Magnetic position switches have to be clamped on top of a pneumatic actuator's 80 mm long body, each toward its own end. Two of these mounts sit side by side, 16 mm between centres, one for each switch.

- The switch clamps by an M3 screw into a standard hexagon nut, 5.5 mm across flats and 2.4 mm thick; the nut must slide but not turn
- The mount sits on the flat top face, over two M2.5 threads 21 mm apart, equally far from mid-length
- Pan heads are 5 mm across and 2.1 mm high, and must not touch the switch
- Up to 6 mm above the face, no longer than the body
- Workshop air, 0 to 60 °C
- 20,000 a year

The section is the same all along, so I extrude it in 6063 as a lipped channel, saw it to 79 mm and anodise it.

The channel is 5.75 mm wide. A 5.5 mm nut slides in it, but its corners, about 6 mm apart, can't turn. The slot above is 4.2 mm, which passes the M3 screw and leaves almost 0.8 mm of lip on each side to hold the nut. Floor and lips are 0.8 mm thick, the least I expect to extrude well. With 3.4 mm inside, the rail is 5 mm high and 7.8 wide.

Two 2.9 mm holes take the fixing screws. Round notches of 5.4 mm in the lips let the heads down to the floor, where they end 2.1 mm below the top. A nut can't pass over a head, so each nut goes in from the end where its switch sits.

CAD program (FreeCAD, mm):

```python
"""Switch rail. A lipped channel along X for the M3 nut of a position switch."""

import FreeCAD as App
import Part
from FreeCAD import Vector

CLEARANCE_HOLE = {2.5: 2.9, 3: 3.4, 4: 4.5}
RAIL_L, RAIL_W, RAIL_H, RAIL_SLOT, RAIL_R = 79, 7.8, 5, 4.2, 0.4
RAIL_WALL = 0.8  # floor and lips: the least wall that extrudes
RAIL_CHANNEL = 5.75  # keeps an ISO 4032 M3 nut from turning; the side walls are thicker for it
RAIL_SCREW_SPACING = 21
RAIL_M, RAIL_NOTCH_D = 2.5, 5.4


def rail_box(width, height, z):
    return Part.makeBox(RAIL_L, width, height, Vector(-RAIL_L / 2, -width / 2, z))


rail = rail_box(RAIL_W, RAIL_H, 0)
rail = rail.makeFillet(RAIL_R, [e for e in rail.Edges if abs(e.BoundBox.XLength - RAIL_L) < 0.01])
rail = rail.cut(rail_box(RAIL_CHANNEL, RAIL_H - 2 * RAIL_WALL, RAIL_WALL))
rail = rail.cut(rail_box(RAIL_SLOT, RAIL_H, RAIL_H / 2))

# the lips are notched to pass the screws' heads
for x in (-RAIL_SCREW_SPACING / 2, RAIL_SCREW_SPACING / 2):
    rail = rail.cut(Part.makeCylinder(CLEARANCE_HOLE[RAIL_M] / 2, RAIL_H, Vector(x, 0, 0)))
    rail = rail.cut(Part.makeCylinder(RAIL_NOTCH_D / 2, RAIL_H / 2, Vector(x, 0, RAIL_H / 2)))

result = rail.removeSplitter()
Part.show(result)
```
